This housing joins a robot's roll reducer to the head that bends on a cross axis. The origin is where the neck axis x, positive to the rear, meets that cross axis y. The roll reducer bolts on at x = 214 mm: 96 mm register, twelve M8 on 136 mm, screwed from the front. The bend reducer sits over a 3 mm seal plate at y = 57 mm: 102 mm register, ten M8 on 118 mm, 30° apart with the two rearmost of twelve places left out, and a 10 mm pin at x = −62 mm. A 56 mm bearing cartridge enters from y = −66 mm. On the neck axis lie bearings of 62 mm outside diameter at x = 31 to 40 mm and 72 mm at 106 to 123 mm. A cross gear's cap, 82 mm wide, sits at x = 75 mm. The head swings 125° each way, and its corner then passes 58 mm from the neck axis at x = 145 mm. Either drive peaks at 2.3 kN m. Grease fills it; 3,000 a year.

Several bores cross in little room, and the outside must dodge a moving head. A ductile iron casting made in a core package gives that shape, and the bores are then cut from three sides.

- The neck is 119 mm thick. The 13 mm screw heads on the 136 mm circle pass it with 2 mm to spare.
- Left round, its 59.5 mm radius would meet the head's corner at 58 mm. Flats at ±55 mm leave about 3 mm.
- With the 96 mm register bored inside, the neck keeps about 87,000 mm³ of section modulus. At 2.3 kN m it bears 26 MPa.
- The bores along the neck narrow toward the front, so all are turned from the rear in one holding and stay in line.
- Circlip grooves behind both bearings take the gears' thrust without covers.
- The rear flange is 23 mm thick under the screw heads.

The part in FreeCAD (millimetres):

```python
"""Wrist body."""

import math

import FreeCAD as App
import Part
from FreeCAD import Vector


def Sizes(**sizes):
    return type("Sizes", (), sizes)


FOREARM_LENGTH = 1280
DRAFT = 1.5
LEAD_IN = 0.5
RUN = 0.1
PITCH = {3: 0.5, 4: 0.7, 5: 0.8, 6: 1, 8: 1.25, 10: 1.5, 12: 1.75, 16: 2, 20: 2.5, 24: 3}
HEAD = {3: 5.5, 4: 7, 5: 8.5, 6: 10, 8: 13, 10: 16, 12: 18, 16: 24}  # ISO 4762
CIRCLIPS = {35: (33, 1.5, 4), 62: (65, 2, 5.5), 72: (75, 2.5, 6.5)}  # DIN 471 and 472: groove, thickness, width
CIRCLIP_LAND = 5
ROLL = Sizes(face=57, carrier_bolts=(8, 136, 12), pilot=96)
BEND = Sizes(carrier_bolts=(8, 118, 10), dowels=[(-62, 0)], pilot=102)
MOTOR_FACE = -138
STATION = Sizes(tip=871, wrist=FOREARM_LENGTH + MOTOR_FACE)
DOWEL = Sizes(d=10, deep=18)  # ISO 8734
WRIST = Sizes(nose=45, half=42, side=-52, blend=12, boss=-66, boss_r=52, flange_r=84, flange=30, face=57, neck=119, neck_x=100, flat=55, cored=50, cored_x=12,
              step=157, step_x=182, hole=10, rim=175, rim_x=191, end=STATION.wrist - STATION.tip - ROLL.face)
MITRE = Sizes(toe=18, back=31)
BEND_GEARS = Sizes(module=2, pinion=28, wheel=47, y=36)
CLUSTER_X = BEND_GEARS.module * (BEND_GEARS.pinion + BEND_GEARS.wheel) / 2
CLUSTER_CAP = Sizes(d=82, t=7, bore=62, screws=[(36, a) for a in (-105, -35, 35, 105)])
SEAL_PLATE = Sizes(lobe=47, lobe_x=84, screws=[(46, a) for a in (-50, 0, 50)])
CARTRIDGE = Sizes(d=56, circle=67)
WRIST_BRACKET = Sizes(y=-88, screws=((207, -25), (207, 25)))  # a bracket for the tool's cable and hose, on the rear flange
BEARINGS = {"16007": (35, 62, 9), "6207": (35, 72, 17)}
LIP_SEALS = {"Bend stem seal": (35, 80, 8)}
X, Y, Z = Vector(1, 0, 0), Vector(0, 1, 0), Vector(0, 0, 1)


def frame(origin, z):
    x = Y if abs(z.x) > 0.5 else X
    return App.Placement(Vector(*origin), App.Rotation(x, z.cross(x), z, "ZXY"))


def polar(r, angle, centre=(0, 0)):
    return centre[0] + r * math.cos(math.radians(angle)), centre[1] + r * math.sin(math.radians(angle))


def circle_of(d, count):
    return [polar(d / 2, 180 / count + 360 * k / count) for k in range(count)]


def spots(place, points):
    return [place * App.Placement(Vector(x, y, 0), App.Rotation()) for x, y in points]


def steps(start, *rungs):
    """Corners (r, z) of a stepped round; each rung is a diameter and where it ends."""
    starts = [start, *(end for _, end in rungs)]
    return [(d / 2, z) for (d, end), begin in zip(rungs, starts) for z in (begin, end)]


def outline(points, y=0):
    """A polygon drawn in (x, z)."""
    corners = [Vector(x, y, z) for x, z in points]
    return Part.Face(Part.makePolygon(corners + corners[:1]))


def section(outside):
    """The half section of a round piece."""
    return outline([*outside, (0, outside[-1][1]), (0, outside[0][1])])


def belt(wheels, y):
    """The outline stretched counter-clockwise round circles (x, z, r); a negative radius is a hollow."""
    following = wheels[1:] + wheels[:1]
    outs = [math.degrees(math.atan2(z1 - z0, x1 - x0) - math.acos((r0 - r1) / math.hypot(x1 - x0, z1 - z0)))
            for (x0, z0, r0), (x1, z1, r1) in zip(wheels, following)]

    def at(wheel, angle):
        x, z = polar(wheel[2], angle, wheel[:2])
        return Vector(x, y, z)

    edges = []
    for k, (wheel, after) in enumerate(zip(wheels, following)):
        begin, end = outs[k - 1], outs[k]
        turn = (end - begin) % 360 if wheel[2] > 0 else -((begin - end) % 360)
        edges.append(Part.Arc(at(wheel, begin), at(wheel, begin + turn / 2), at(wheel, end)).toShape())
        edges.append(Part.LineSegment(at(wheel, end), at(after, end)).toShape())
    return Part.Face(Part.Wire(edges))


def rounded(shape, y, radius):
    """The shape with its edges at that y rounded."""
    return shape.makeFillet(radius, [e for e in shape.Edges if abs(e.CenterOfMass.y - y) < 0.01])


def spun(face, place):
    """A half section revolved about the z axis of that place."""
    return face.revolve(Vector(0, 0, 0), Z, 360).transformed(place.toMatrix())


def drilled(d, depth, place):
    return Part.makeCylinder(d / 2, depth, Vector(0, 0, -depth)).transformed(place.toMatrix())


def pointed(d, depth, place):
    """A hole that ends in a 118 degree cone."""
    return spun(outline([(0, 0), (d / 2, 0), (d / 2, -depth), (0, -depth - 0.3 * d)]), place)


def bored(seats, place):
    return spun(section(bore_wall(seats)), place)


def bore_wall(seats):
    """Seats that narrow step by step, each a diameter and its depth, with a lead-in on all but the reliefs."""
    wall = []
    for (d, depth), mouth in zip(seats, (0, *(depth for _, depth in seats))):
        wall += [(d / 2 + LEAD_IN, -mouth), (d / 2, -mouth - LEAD_IN)] if depth - mouth > 3 else [(d / 2, -mouth)]
        wall.append((d / 2, -depth))
    return wall[::-1]


def tap_drill(m):
    return round(m - PITCH[m], 1)


def tapped(m, depth, place):
    """A blind thread with the tap drill's hole under it."""
    core, bottom = tap_drill(m), depth + math.ceil(2.5 * PITCH[m])
    return spun(section(steps(-bottom, (core, -depth), (m, 0))), place)


def circlip_groove(d, x):
    groove, t, _ = CIRCLIPS[d]
    return Part.makeCylinder(groove / 2, t + RUN, Vector(x, 0, 0), X)


def up(z):
    return App.Placement(Vector(0, 0, z), App.Rotation())


WRIST_PAD = frame((0, WRIST_BRACKET.y, 0), -Y)
WRIST_NIPPLE = up(WRIST.nose - 1)


def carrier_holes(reducer):
    _, circle, count = reducer.carrier_bolts
    return circle_of(circle, count + 2)[1:-1] if reducer is BEND else circle_of(circle, count)


def wrist_skin():
    w = WRIST
    skin = spun(section([(40, w.neck_x - 14), *steps(w.neck_x, (w.neck, w.step_x), (w.step, w.rim_x), (w.rim, w.end))]), frame((0, 0, 0), X))
    # Flats on the neck let the tilting housing come round
    for side in (-1, 1):
        flat = outline([(60, side * w.flat), (173, side * w.flat), (177, side * 61), (60, side * 61)], -40)
        skin = skin.cut(flat.extrude(Vector(0, 80, 0)))
    wheels = [(0, 0, w.nose), (50, -w.half - 60, -60), (w.neck_x - 6, 14 - w.half, 14), (w.neck_x - 6, w.half - 14, 14), (50, w.half + 60, -60)]
    housing = belt(wheels, w.flange + 2).extrude(Vector(0, w.side - w.flange - 2, 0))
    skin = skin.fuse(rounded(housing, w.side, w.blend))
    skin = skin.fuse(spun(section([(w.boss_r, w.boss), (w.boss_r, -62), (w.nose - 1, w.side), (w.nose - 2, w.side + w.blend)]), frame((0, 0, 0), Y)))
    for r, x in ((w.flange_r, 0), (SEAL_PLATE.lobe, SEAL_PLATE.lobe_x)):
        skin = skin.fuse(Part.makeCylinder(r, w.face - w.flange, Vector(x, w.flange, 0), Y))
    skin = skin.cut(Part.makeCylinder(SEAL_PLATE.lobe + 1, CLUSTER_CAP.t, Vector(SEAL_PLATE.lobe_x, w.face, 0), Y))
    for x, z in carrier_holes(BEND):
        boss = Part.makeCone(9, 9 - 8 * math.tan(math.radians(DRAFT)), 8, Vector(x, w.flange + 1, z), -Y)
        skin = skin.fuse(rounded(boss, w.flange - 7, 2))
    for y in (WRIST_BRACKET.y, -WRIST_BRACKET.y - 18):
        skin = skin.fuse(Part.makeBox(w.end - w.rim_x - 2, 18, 70, Vector(w.rim_x + 1, y, -35)))
    return skin.removeSplitter()


def wrist_bores():
    """Diameter and inner end of the bores along the neck: pilot, seal, bend mitre's bearing, passage, twist mitre's bearing and head"""
    seat = CLUSTER_X + MITRE.back
    return ((ROLL.pilot, 150), (LIP_SEALS["Bend stem seal"][1], seat + BEARINGS["6207"][2] + CIRCLIP_LAND + 1), (BEARINGS["6207"][1], seat),
            (64, MITRE.back + BEARINGS["16007"][2] + CIRCLIP_LAND + 1), (BEARINGS["16007"][1], MITRE.back), (CARTRIDGE.d + 1, MITRE.toe - 2))


def wrist_circlips():
    """Bore and place of the circlips that take the mitre gears' thrust. Each lies on its groove's loaded flank, so the gear can't back off"""
    return [(BEARINGS[name][1], apex + MITRE.back + BEARINGS[name][2]) for name, apex in (("16007", 0), ("6207", CLUSTER_X))]


def cap_screws():
    return [polar(*place) for place in CLUSTER_CAP.screws]


def seal_plate_screws():
    return [polar(*place, (CLUSTER_X, 0)) for place in SEAL_PLATE.screws]


w = WRIST
body = wrist_skin()

rear = frame((w.end, 0, 0), X)
cuts = [bored([(d, w.end - x) for d, x in wrist_bores()], rear), drilled(w.cored, w.end - w.cored_x, rear)]
cuts += [circlip_groove(d, x - RUN) for d, x in wrist_circlips()]
for place in spots(frame((w.step_x, 0, 0), -X), carrier_holes(ROLL)):
    cuts.append(drilled(w.hole, w.end - w.step_x, place))
    cuts.append(drilled(HEAD[8] + 1, w.rim_x - w.step_x, place))

boss = frame((0, w.boss, 0), -Y)
cuts.append(bored([(CARTRIDGE.d, w.face - w.boss)], boss))
cuts += [tapped(4, 10, place) for place in spots(boss, circle_of(CARTRIDGE.circle, 6))]

flange = frame((0, w.face, 0), Y)
cuts.append(bored([(BEND.pilot, w.face - BEND_GEARS.y + 1)], flange))
cuts += [tapped(8, 18, place) for place in spots(flange, carrier_holes(BEND))]
cuts += [pointed(DOWEL.d, DOWEL.deep, place) for place in spots(flange, BEND.dowels)]
cuts += [tapped(4, 8, place) for place in spots(flange, seal_plate_screws())]

cluster = frame((CLUSTER_X, w.face, 0), Y)
cuts.append(bored([(CLUSTER_CAP.d, CLUSTER_CAP.t)], cluster))
cuts.append(drilled(CLUSTER_CAP.bore, w.face - 14, cluster))
cuts += [tapped(4, 10, place) for place in spots(cluster * up(-CLUSTER_CAP.t), cap_screws())]

cuts += [tapped(6, 12, place) for place in spots(WRIST_PAD, WRIST_BRACKET.screws)]
cuts.append(drilled(10, 22, WRIST_NIPPLE * up(4)))

for tool in cuts:
    body = body.cut(tool)

result = body.removeSplitter()
Part.show(result)
```
